Subject: the joint between a robot's column and its base, 30 a year.

The column is a square steel tube, 40 mm outside and 36 mm inside. It stands upright on the middle of a bent steel saddle, 4 mm thick. The saddle's flat top is 300 mm (x) by 72 mm (y) and has four 9 mm holes at x ±42, y ±22 from the column's centre, for M8 screws with 13 mm heads. Nuts go underneath.

A visitor pushing the robot's head puts a bending moment of 62 N m on this joint, from any side. The fitters must be able to take the column off with a key from above and a spanner on the nuts. The joint is indoors and out of sight.

A moment of 62 N m has to pass from a 40 mm tube into four screws outside it, so the part is a flat flange welded to the tube. I cut it by laser from 6 mm S235, 110 × 70 mm with 8 mm corners; 70 mm stays on the saddle's 72 mm flat and off its bends.

Fore and aft is the worse direction. The flange pivots on its edge, 57 mm from the far pair of screws, so each pulls 62 / (2 × 0.057) = 544 N. That acts about 22 mm from the tube's corner, on half the flange's width: 12 N m on 35 × 6 mm, or 57 MPa.

The four 9 mm holes leave about 16 mm between screw head and tube, room for the weld and a key. A 32 mm hole in the middle lies inside the tube's bore. The foot is powder-coated with the column.

The part in CadQuery (millimetres):

```python
"""Column foot."""

import cadquery as cq


def corners(x, y):
    return [(x, y), (-x, y), (-x, -y), (x, -y)]


CLEAR = {2: 2.4, 2.5: 2.9, 3: 3.4, 4: 4.5, 5: 5.5, 6: 6.6, 8: 9}  # ISO 273 medium

COLUMN_FLANGE_T = 6
COLUMN_FOOT_SCREWS = corners(42, 22)
size = (110, 70)
d = CLEAR[8]
spots = COLUMN_FOOT_SCREWS

flange = (
    cq.Workplane("XY")
    .rect(*size)
    .extrude(COLUMN_FLANGE_T)
    .edges("|Z")
    .fillet(8)
    .faces(">Z")
    .workplane(origin=(0, 0, COLUMN_FLANGE_T))
    .hole(2 * 16)
    .pushPoints(spots)
    .hole(d)
)

result = flange
```
